An axial fan of about 1 kg has to hang at the rear end of a motor's air hood, and this piece carries it and closes the hood round it. All sizes are from the fan's axis. The hood is 2 mm aluminium sheet, 196 mm across inside, with its four corners bevelled by 22 mm; the piece is welded into it. The fan's frame is 172 mm across with a 146 mm air passage and lies against the front face; its four M4 threads are on a 162 mm circle, at 0°, 90°, 180° and 270°. The same screws hold a wire finger guard on the rear face; its outermost ring, 145.6 mm across, sits in this piece's opening and centres it. An M4 earth screw for the hood is also needed, clear of the frame. The air's back pressure is about 90 Pa. Yearly need: 300.

Welding into an aluminium hood settles the material: 5052 sheet. It is laser-cut, and the fan's seat is milled.

- The outline is an octagon 195.6 mm across, with 0.2 mm of play on each side in the hood for the weld.
- The sheet is 3 mm thick, so that a 1 mm recess still leaves 2 mm behind the fan.
- The recess is 172.4 mm across and centres the fan's frame by its rim, so the screws only clamp. A small chamfer at its edge leads the frame in.
- The 146 mm opening matches the fan's passage, so no edge stands in the air.
- Four 4.5 mm holes take the fan's screws, with 5.7 mm of sheet between them and the opening.
- The earth screw's hole sits in a corner, 13 mm clear of the recess.

CAD program (build123d, mm):

```python
"""Shroud back."""

from math import cos, radians, sin, tan
from build123d import *

CLEAR = {2.5: 2.9, 3: 3.4, 4: 4.5, 5: 5.5, 8: 9, 12: 14}
EDGE_BREAK = 0.3  # small chamfers; on the free cut edges it is milled but not drawn
PLACE_PLAY = 0.4  # across the recess, which only holds the fan in place until it is fastened
SHROUD = 200
SHROUD_BEVEL = 23
SHROUD_T = 2
SHROUD_R = 2
BACK_T = 3
BACK_PLAY = 0.2
FAN_RECESS = 1
BACK_EARTH = (74, 70)
FAN_D = 172
FAN_BORE = 146
FAN_M = 4
FAN_PCD = 162


def polar(radius, angle):
    return radius * cos(radians(angle)), radius * sin(radians(angle))


def circle_of(pcd, count, start=0):
    return [polar(pcd / 2, start + 360 * k / count) for k in range(count)]


def outline(points, plane=Plane.XY):
    """A closed outline; a point's third number rounds that corner."""
    with BuildSketch(plane) as sketch:
        Polygon(*[p[:2] for p in points], align=None)
        for x, y, radius in (p for p in points if len(p) == 3):
            fillet(sketch.vertices().sort_by_distance((x, y, 0))[0], radius)
    return sketch.sketch


def section(points):
    """Half the section of a round piece, as (radius, z)."""
    return outline(points, Plane.XZ)


def octagon(inset, plane=Plane.XY):
    """The shroud's outside, or a line so far inside it."""
    a = SHROUD / 2 - inset
    b = SHROUD / 2 - SHROUD_BEVEL - inset * tan(radians(22.5))
    return outline([(x, y, SHROUD_R + SHROUD_T - inset) for x, y in ((a, b), (b, a), (-b, a), (-a, b), (-a, -b), (-b, -a), (b, -a), (a, -b))], plane)


FAN_SEAT_R = (FAN_D + PLACE_PLAY) / 2

with BuildPart() as back:
    with BuildSketch():
        add(octagon(SHROUD_T + BACK_PLAY))
        Circle(FAN_BORE / 2, mode=Mode.SUBTRACT)
        with Locations(*circle_of(FAN_PCD, 4), BACK_EARTH):
            Circle(CLEAR[FAN_M] / 2, mode=Mode.SUBTRACT)
    extrude(amount=BACK_T)
    revolve(section([(0, 0), (FAN_SEAT_R + EDGE_BREAK, 0), (FAN_SEAT_R, EDGE_BREAK), (FAN_SEAT_R, FAN_RECESS), (0, FAN_RECESS)]), Axis.Z, mode=Mode.SUBTRACT)

result = back.part
```
